Design the sheet that starts the 64 mm stator pack of a two-phase stepping motor; the other sheets repeat its outline, and the rotor enters the bore past its teeth. Measured from the motor's axis, the pack surrounds a 52.06 mm rotor with 50 teeth. The sheet itself lies 2.2 mm ahead of the rotor and takes the front flange's spigot, 52.18 mm across and 2 mm long, in its bore. It stays within an 86 mm square, passes four M4 screws on a 76 x 47 mm pattern, clears M5 heads on a 69.6 mm square, and receives eight pegs of the next sheet, 1.52 mm across and 0.25 mm high, at 45° on a 40 mm radius. Coils of 120 ampere-turns are wound in place by a 2.4 mm needle, the field reaches 2,500 Hz, and 30,000 sheets are needed a year.

At 2,500 Hz the iron must be thin, so the sheet is stamped from 0.5 mm M400-50A. The bore, honed to 52.2 mm in the pack, centres the flange's spigot with 0.02 mm of play. It leaves the rotor a gap of 0.07 mm on its way in, and the same in the sheets behind.

Eight poles carry six teeth each. Their pitch is 6.9° against the rotor's 7.2°, and the teeth thicken toward the root. The necks are 10 mm wide. Their flux splits two ways, so the yoke needs about half of that and keeps more than 5 mm of iron between the poles. Slot mouths of 3.5 mm pass the needle.

The corners are scooped out for the M5 heads. Eight screw holes, where four would do, let the sheets be stacked a quarter turn apart, which evens out the strip's thickness. Plain 1.5 mm holes take the next sheet's pegs with 0.02 mm of grip, so nothing stands out of the pack's end. A 0.3 mm bevel on the teeth leads the rotor in.

CAD program (CadQuery, mm):

```python
"""Stator end lamination."""

import math
import cadquery as cq

FRAME = 85.5
LOBE_WIDTH = 56.6
LOBE_R = 4.75
SCOOP_R = 6
TIE_X, TIE_Y = 76, 47
TIE_HOLE = 4.5
EDGE = 0.3
SHEET = 0.5
POLES, POLE_TEETH, POLE_TOOTH_ANGLE = 8, 6, 6.9
POLE_ANGLE = 360 / POLES
BORE_D = 52.2
YOKE = 37.5  # apothem of the yoke's inside
NECK, SHOE_BACK = 10, 29.4  # 1.4 T in the necks at 4 A
SLOT_MOUTH, SLOT_R = 3.5, 1.2
STATOR_GAP = (1.95, 1.3, 1.3)  # between two teeth: width at the tips, at the root, depth
PIT_D = 1.5
STATOR_PEGS = (40, 8)


def from_axis(edge):
    center = edge.Center()
    return math.hypot(center.x, center.y)


def body():
    """The square with its four corners scooped out for the mounting screws."""
    cross = (
        cq.Workplane("XY")
        .rect(FRAME, LOBE_WIDTH)
        .extrude(SHEET)
        .union(cq.Workplane("XY").rect(LOBE_WIDTH, FRAME).extrude(SHEET))
    )
    scoop_corner = LOBE_WIDTH / 2 * math.sqrt(2)
    cross = cross.edges("|Z").filter(lambda e: from_axis(e) > scoop_corner + 1).fillet(LOBE_R)
    return cross.edges("|Z").filter(lambda e: from_axis(e) < scoop_corner + 1).fillet(SCOOP_R)


def slot_corners():
    """The five corners of the winding slot on +y, from the right pole shoe round to the left one."""
    sin, cos = math.sin(math.radians(POLE_ANGLE / 2)), math.cos(math.radians(POLE_ANGLE / 2))
    neck = NECK / 2
    right = [((SHOE_BACK * sin - neck) / cos, SHOE_BACK), (YOKE * sin - neck * cos, YOKE * cos + neck * sin)]
    return [*right, (0, YOKE / cos), *[(-x, y) for x, y in reversed(right)]]


def winding_slot():
    """The slot on +y, with its mouth to the bore."""
    mouth = cq.Workplane("XY").center(0, BORE_D / 2).rect(SLOT_MOUTH, YOKE - BORE_D / 2).extrude(SHEET)
    return (
        cq.Workplane("XY")
        .polyline(slot_corners())
        .close()
        .extrude(SHEET)
        .edges("|Z")
        .fillet(SLOT_R)
        .union(mouth)
    )


def tooth_gap(tip_r, gap):
    """Corners of the gap between two teeth on +x, from just clear of the tips."""
    wide, narrow, depth = gap
    clear = 0.2
    mouth = wide + (wide - narrow) * clear / depth
    near, far = tip_r - clear, tip_r + depth
    return [(near, -mouth / 2), (far, -narrow / 2), (far, narrow / 2), (near, mouth / 2)]


def stator_gap_angles():
    return [pole * POLE_ANGLE + (k - POLE_TEETH / 2) * POLE_TOOTH_ANGLE for pole in range(POLES) for k in range(1, POLE_TEETH)]


def stator_blank():
    blank = body().cut(cq.Workplane("XY").circle(BORE_D / 2).extrude(SHEET))

    slot = winding_slot()
    for k in range(POLES):
        blank = blank.cut(slot.rotate((0, 0, 0), (0, 0, 1), (k + 0.5) * POLE_ANGLE))

    gap = cq.Workplane("XY").polyline(tooth_gap(BORE_D / 2, STATOR_GAP)).close().extrude(SHEET)
    for angle in stator_gap_angles():
        blank = blank.cut(gap.rotate((0, 0, 0), (0, 0, 1), angle))

    for spacing in ((TIE_X, TIE_Y), (TIE_Y, TIE_X)):  # eight holes let the sheets be stacked a quarter turn apart
        blank = blank.cut(cq.Workplane("XY").rarray(*spacing, 2, 2).circle(TIE_HOLE / 2).extrude(SHEET))
    return blank


tip_r = BORE_D / 2
peg_r, peg_count = STATOR_PEGS

pits = cq.Workplane("XY").polarArray(peg_r, 0, 360, peg_count).circle(PIT_D / 2).extrude(SHEET)

near, far = tip_r - EDGE, tip_r + EDGE
bevel = (
    cq.Workplane("XZ")
    .polyline([(near, SHEET - 2 * EDGE), (far, SHEET), (near, SHEET)])
    .close()
    .revolve(360, (0, 0, 0), (0, 1, 0))
)

result = stator_blank().cut(pits).cut(bevel)
```
